Design the end cap of a robot's round sensor head. Through it the operator talks and listens.

- It closes a tube of 68 mm outside and 64.4 mm bore. Two posts level with the tube's end take 2.9 mm thread-forming screws, 27 mm either side of the centre. The joint is bedded in sealant.
- It holds a waterproof speaker, 28 mm across and 5 mm deep, on the centre, and a waterproof microphone, 6 mm across and 5 mm deep, 20 mm off centre, square to the line of the screws. Both are bonded from inside and face outward.
- The head slides past stair edges and door frames, so nothing may catch.
- Rain and splashes, −10 to 45 °C.
- It must come off for service with a screwdriver.
- 30 a year.

Thirty domed caps a year do not pay for a mould, so this one is sintered in PA12 and painted outside.

It is 12 mm high with a 10 mm radius round its edge, so stair edges slide off. The screws sit in 6.2 mm wells, with their heads well below the dome and 2.5 mm of nylon under them. A lip 2.5 mm long enters the tube with 0.2 mm of play a side and centres the cap; it is interrupted where the posts stand.

Speaker and microphone lie in bores of 28.3 and 6.3 mm, which leave 0.15 mm a side for glue. Both stop against a face 1.8 mm thick. The microphone's bore still lies under the flat part of the dome, so that thickness is even.

Sound passes through 2.5 mm holes: 19 over the speaker, about 93 mm² in all, and one over the microphone. The holes let water reach the units, but these are waterproof and their glue seals the bores behind them.

The part in build123d (millimetres):

```python
"""Speaker cap."""

import math
from build123d import *

BOND = 0.15
HEAD_R = 34
HEAD_WALL = 1.8
HEAD_CAP_L = 12
HEAD_CAP_SCREW_R = 27
MICROPHONE_AT = (0, -20)
CUT = Mode.SUBTRACT
LOW = (Align.CENTER, Align.CENTER, Align.MIN)


def polar(r, angle):
    return (r * math.cos(math.radians(angle)), r * math.sin(math.radians(angle)))


def rounds(d, places, span, mode=Mode.ADD, along="z"):
    """Bosses or holes along an axis, at places on the two other axes."""
    middle = sum(span) / 2
    points = [{"x": (middle, a, b), "y": (a, middle, b), "z": (a, b, middle)}[along] for a, b in places]
    with Locations(*points):
        Cylinder(d / 2, abs(span[1] - span[0]), rotation={"x": (0, 90, 0), "y": (90, 0, 0), "z": (0, 0, 0)}[along], mode=mode)


speaker = True

screws, top = [(s * HEAD_CAP_SCREW_R, 0) for s in (-1, 1)], HEAD_CAP_L
with BuildPart() as cap:
    Cylinder(HEAD_R, top, align=LOW)
    fillet(cap.edges().group_by(Axis.Z)[-1], top - 2)
    with BuildPart(mode=CUT) as room:
        Cylinder(HEAD_R - HEAD_WALL - 1.4, top - HEAD_WALL, align=LOW)
        fillet(room.edges().group_by(Axis.Z)[-1], top - 4)
        rounds(9, screws, (0, top), CUT)
        if speaker:
            rounds(31, [(0, 0)], (top - 6, top), CUT)
            rounds(9, [MICROPHONE_AT], (top - 6, top), CUT)
    with BuildSketch():
        Circle(HEAD_R - HEAD_WALL - 0.2)
        Circle(HEAD_R - HEAD_WALL - 1.4, mode=CUT)
        Rectangle(2 * HEAD_R, 9, mode=CUT)
    extrude(amount=-2.5)
    rounds(3.3, screws, (0, top), CUT)
    rounds(6.2, screws, (2.5, top), CUT)
    if speaker:
        rounds(28 + 2 * BOND, [(0, 0)], (0, top - HEAD_WALL), CUT)
        rounds(6 + 2 * BOND, [MICROPHONE_AT], (0, top - HEAD_WALL), CUT)
        rounds(2.5, [(0, 0), MICROPHONE_AT, *[polar(5, a) for a in range(0, 360, 60)], *[polar(10, a) for a in range(0, 360, 30)]], (0, top), CUT)

result = cap.part
```
